- What it does: shuts the pilot hole of a solenoid water valve, thousands of times, without dripping.
- Carrier: a steel plunger, 8 mm across. From its lower end (datum) upward it has a knob, 5 mm across and 1.2 mm high with a 0.6 mm chamfer, then a neck, 4 mm across and 1.5 mm high, then the full diameter.
- Pilot hole: 0.6 mm in a flat land 0.8 mm across, 1.5 mm below the datum when shut.
- Closing force: 0.25 N from a spring, plus 0.43 N from water at 8.6 bar.
- It moves 2 mm inside a tube of 8.2 mm bore or more and must not rub.
- Drinking water up to 49 °C.
- Two per product, 2,000 a year.

The closing force is under 1 N, so the seal must be soft where it meets the land. On the land's 0.22 mm² the spring alone gives about 1.1 MPa, and 8.6 bar of water raises it to about 3 MPa. EPDM yields enough to close on that, and suits warm drinking water.

The part is a small cap with a 1.5 mm face over the hole. Its socket copies the plunger's knob and neck, so it snaps on and needs no glue in the water. The rim stops 0.1 mm short of the plunger's shoulder, so the cap seats on the knob and not on its rim.

Outside it is 7.2 mm across, 0.4 mm inside the plunger's edge all round, which keeps it off the tube. The wall round the knob is 1.1 mm. It is compression moulded and parted at the rim, away from the sealing face; the 4 mm neck stretches by a quarter to strip off the 5 mm core.

CAD program (CadQuery, mm):

```python
"""Plunger tip. A cap that shuts the pilot hole."""

import cadquery as cq

PLUNGER_D = 8
TIP_T, KNOB_D, KNOB_L, KNOB_LEAD, NECK_D, NECK_L = 1.5, 5, 1.2, 0.6, 4, 1.5


def turned(*profile):
    """A solid of revolution about z through (r, z) points."""
    return cq.Workplane("XZ").polyline(profile).close().revolve(360, (0, 0, 0), (0, 1, 0))


r, rim = PLUNGER_D / 2 - 0.4, KNOB_L + NECK_L - 0.1

result = turned((0, -TIP_T), (r - 0.1, -TIP_T), (r, rim), (NECK_D / 2, rim), (NECK_D / 2, KNOB_L), (KNOB_D / 2, KNOB_L),
                (KNOB_D / 2, KNOB_LEAD), (KNOB_D / 2 - KNOB_LEAD, 0), (0, 0))
```
